This part sits in a microscope stage and carries a 24 x 50 x 0.17 mm coverslip, whose underside must lie 5.8 mm below the stage's top face, and the water tray above it, 0.5 kg with this part included. From the centre of the stage's recess, which is 160.2 x 110.2 mm and 4 mm deep over a 150 x 100 mm opening, the tray's 65 x 46 mm body reaches down to 5.3 mm below the top, its flange lies on top, its four M3 screws stand at 20 mm in x and 26.5 mm in y, and its O-ring presses the glass along a 47.2 x 21.8 mm path. The corners have radii of 6.8 mm in the recess, 6.5 mm in the opening and 6.7 mm on the tray's body. In one corner of the recess a ball plunger, 2.3 mm below the top, presses this part into the opposite corner with 1.5 to 3 N. Another plate slides 9.2 mm below the top face, a finder objective needs a clear view of 38 x 15 mm from beneath, salt water may drip, and 40 a year are wanted.

The O-ring must press the glass against something solid, which settles the middle. A 42 x 17 mm window gives the finder its view and leaves a ledge under the whole ring path, so the glass isn't bent.

The coverslip drops into a seat of 50.6 x 24.6 mm, 0.25 mm deep. A milling cutter can't leave sharp corners, so each is relieved with a 4.4 mm hole. Above it a 65.2 x 46.2 mm pocket takes the tray's body, and four M3 threads its screws.

Outside, a 160 x 110 mm lip, 4 mm thick, lies flush in the recess. The body below is 149 x 99 mm and ends 8.7 mm down, 0.5 mm above the sliding plate. It is milled from 6061-T6, first from below, then from above, and anodised against salt water.

The model, in OpenSCAD:

```openscad
// Insert. x and y are measured from its middle; the stage's top face is at z = 29.5.

$fn = 96;
eps = 0.01;

TOP_Z = [20.7, 29.5];
INSERT = [160, 110];
INSERT_R = 7;
INSERT_LIP = 4;
INSERT_FLOOR = 23.7;
CHAMBER_SCREWS = [20, 26.5];
BATH = [62, 43];
BATH_WALL = 1.5;
COVERSLIP_SEAT = 0.25;
COVERSLIP_PLAY = 0.6;        // over the slip's nominal size
CORNER_RELIEF = [4.4, 1.2];  // each corner's relief, across and from the seat's sides
COVERSLIP = [50, 24];

BATH_OUTSIDE = [for (size = BATH) size + 2 * BATH_WALL];

under = TOP_Z[0] + 0.1;
top = TOP_Z[1];
floor_z = INSERT_FLOOR + COVERSLIP_SEAT;
length = (COVERSLIP[0] + COVERSLIP_PLAY) / 2;
width = (COVERSLIP[1] + COVERSLIP_PLAY) / 2;

// The children at a point and its mirror images in x and y.
module grid(x, y) {
    for (sx = [-1, 1], sy = [-1, 1])
        translate([sx * x, sy * y])
            children();
}

// A rectangle with round corners, raised from z = 0.
module pad(size, radius, height) {
    linear_extrude(height)
        offset(r = radius)
            square([size[0] - 2 * radius, size[1] - 2 * radius], center = true);
}

// A cutter from the top face down to z = bottom.
module pocket(size, radius, bottom) {
    translate([0, 0, bottom])
        pad(size, radius, top - bottom + eps);
}

difference() {
    union() {
        translate([0, 0, top - INSERT_LIP])
            pad(INSERT, INSERT_R, INSERT_LIP);
        translate([0, 0, under])
            pad([INSERT[0] - 11, INSERT[1] - 11], INSERT_R, top - under);
    }

    // bath
    pocket([BATH_OUTSIDE[0] + 0.2, BATH_OUTSIDE[1] + 0.2], 6.2, floor_z);

    // coverslip seat, with its corners relieved
    translate([0, 0, INSERT_FLOOR])
        linear_extrude(COVERSLIP_SEAT + eps) {
            square([2 * length, 2 * width], center = true);
            grid(length - CORNER_RELIEF[1], width - CORNER_RELIEF[1])
                circle(d = CORNER_RELIEF[0]);
        }

    // window under the coverslip
    pocket([42, 17], 3.2, under - eps);

    // chamber screws
    grid(CHAMBER_SCREWS[0], CHAMBER_SCREWS[1])
        translate([0, 0, under - eps])
            cylinder(d = 3, h = top - under + 2 * eps);
}
```
